- Joins the two drive motors of a small indoor robot into one axle that slides up and down.
- Datum: middle of the wheel axis; x across, y fore and aft, z up, mm.
- Gearmotors: mounting faces at x ±111, spigot 32, four M4 on a 42 circle at 45°, body 57 across, shaft 12. Their tails are 6 apart, and each must go in from above.
- Four flanged ball bushes at (±94, ±55), flange undersides at z −26.5, two M4 screws each, 29 apart along y. They run on fixed 10 mm posts.
- The robot's base plate lies at z −39.5. Travel is 9 down, ending on that plate, and 14 up.
- Tyres' inner faces: x ±117.
- Worst load: 196 N upward at one wheel, x 130; 15 N m from each motor.
- Weight is welcome: it presses the tyres down.
- 15 a year, indoors.

Both motors must stay in line and all four bushes must run free on fixed posts, so one piece carries everything. It is a U of 4 mm steel, laser-cut and bent: stiff, cheap without tooling, and its weight adds grip. Four millimetres also fills the height between the bushes and the lower end of travel, so the cradle itself is the stop.

The 57 mm motors hang 2 mm into the floor's thickness, so a 52 mm window is cut there, leaving two strips and a 16 mm bridge under the tails. Each side plate has a 13 mm slot open at the top: the shaft drops in, then the motor moves 3 mm outward into its 32.3 mm seat.

A wheel load of 196 N, 36 mm outside the bushes, gives 7.1 N m; over 168 mm³ through the bush holes that is 42 MPa. A motor's 15 N m also twists its two strips, 7.5 N m each: over the 31.5 x 4 mm left beside the holes, about 45 MPa of shear. Together they make some 89 MPa, and mild steel yields at 235. The bushes' post and screw holes are drilled after bending, in one jig, because folding would shift them. Zinc plating keeps rust off.

The part in CadQuery (millimetres):

```python
"""Axle cradle. Two strips that carry the ball bushes, and a side plate at each end for a gearmotor, whose shaft drops in through the slot. z = 0 is its underside, 30.5 below the wheel axis."""

import math
import cadquery as cq

PLATE_T = 4
PLATE_Z = 19
PLATE_TOP = PLATE_Z + PLATE_T
WHEEL_D = 125
AXLE_Z = WHEEL_D / 2
AXLE_DROP = 9
MOTOR_X = 111
MOTOR_PCD = 42
MOTOR_PILOT = 32
CRADLE_T, CRADLE_W, CRADLE_WINDOW, CRADLE_BRIDGE, CRADLE_EAR, CRADLE_SLOT = 4, 128, 52, 16, 7, 13
CRADLE_KNEE, CRADLE_H, CRADLE_CROWN = 16, 56, 44  # a side plate: upright to its knee, and that wide at its top
CRADLE_Z = PLATE_TOP + AXLE_DROP
POST_X = 94
POST_WAY = 11
SLIDER_HOLES = 29
RAIL_Y = 55
CLEAR = {2: 2.4, 2.5: 2.9, 3: 3.4, 4: 4.5, 5: 5.5, 8: 8.5}  # clearance holes
SIDES = (-1, 1)


def polar(r, angle):
    return r * math.cos(math.radians(angle)), r * math.sin(math.radians(angle))


def circle_of(pcd, count, start=45):
    return [polar(pcd / 2, start + k * 360 / count) for k in range(count)]


def corners(width, depth, x=0, y=0):
    return [(x + i * width / 2, y + j * depth / 2) for i in SIDES for j in SIDES]


POSTS = corners(2 * POST_X, 2 * RAIL_Y)
SLIDER_SPOTS = [(x, y + k * SLIDER_HOLES / 2) for x, y in POSTS for k in SIDES]


def cradle_side(half):
    """The corners of the cradle's side plate, as (y, z)."""
    side = [(half, 0), (half, CRADLE_KNEE), (half - (CRADLE_W - CRADLE_CROWN) / 2, CRADLE_H)]
    return side + [(-y, z) for y, z in reversed(side)]


outer, axis = MOTOR_X + CRADLE_T, AXLE_Z - CRADLE_Z

section = (
    cq.Workplane("XY")
    .box(2 * outer, CRADLE_W, CRADLE_H, centered=(True, True, False))
    .edges("|Y and <Z")
    .fillet(2 * CRADLE_T)
)
inside = (
    cq.Workplane("XY", origin=(0, 0, CRADLE_T))
    .box(2 * MOTOR_X, CRADLE_W, CRADLE_H, centered=(True, True, False))
    .edges("|Y and <Z")
    .fillet(CRADLE_T)
)

end = cq.Workplane("YZ", origin=(-outer, 0, 0))
side = (
    end.polyline(cradle_side(CRADLE_W / 2))
    .close()
    .extrude(2 * outer)
    .edges("|X and (not <Z)")
    .fillet(7)
)
# the motors hang in this window
window = cq.Workplane("XY").box(2 * outer, CRADLE_WINDOW, 2 * (2 * CRADLE_T + 1)).edges("|X").fillet(1)
pilot = end.moveTo(0, axis).circle((MOTOR_PILOT + 0.3) / 2).extrude(2 * outer)
slot = end.moveTo(0, axis + CRADLE_H / 2).rect(CRADLE_SLOT, CRADLE_H).extrude(2 * outer)
screws = (
    end.pushPoints([(y, axis + z) for y, z in circle_of(MOTOR_PCD, 4)])
    .circle(CLEAR[4] / 2)
    .extrude(2 * outer)
)
side = side.cut(window).cut(pilot).cut(slot).cut(screws)

# a bridge under the motors' tails, and ears for the bushes' outer screws
bridge = cq.Workplane("XY").rect(CRADLE_BRIDGE, CRADLE_W).extrude(CRADLE_T)
ears = (
    cq.Workplane("XY")
    .pushPoints(POSTS)
    .slot2D(SLIDER_HOLES + 2 * CRADLE_EAR, 2 * CRADLE_EAR, 90)
    .extrude(CRADLE_T)
)
post_ways = cq.Workplane("XY").pushPoints(POSTS).circle(POST_WAY / 2).extrude(CRADLE_T)
slider_holes = cq.Workplane("XY").pushPoints(SLIDER_SPOTS).circle(4 / 2).extrude(CRADLE_T)

result = (
    section.cut(inside)
    .intersect(side)
    .union(bridge)
    .union(ears)
    .cut(post_ways)
    .cut(slider_holes)
)
```
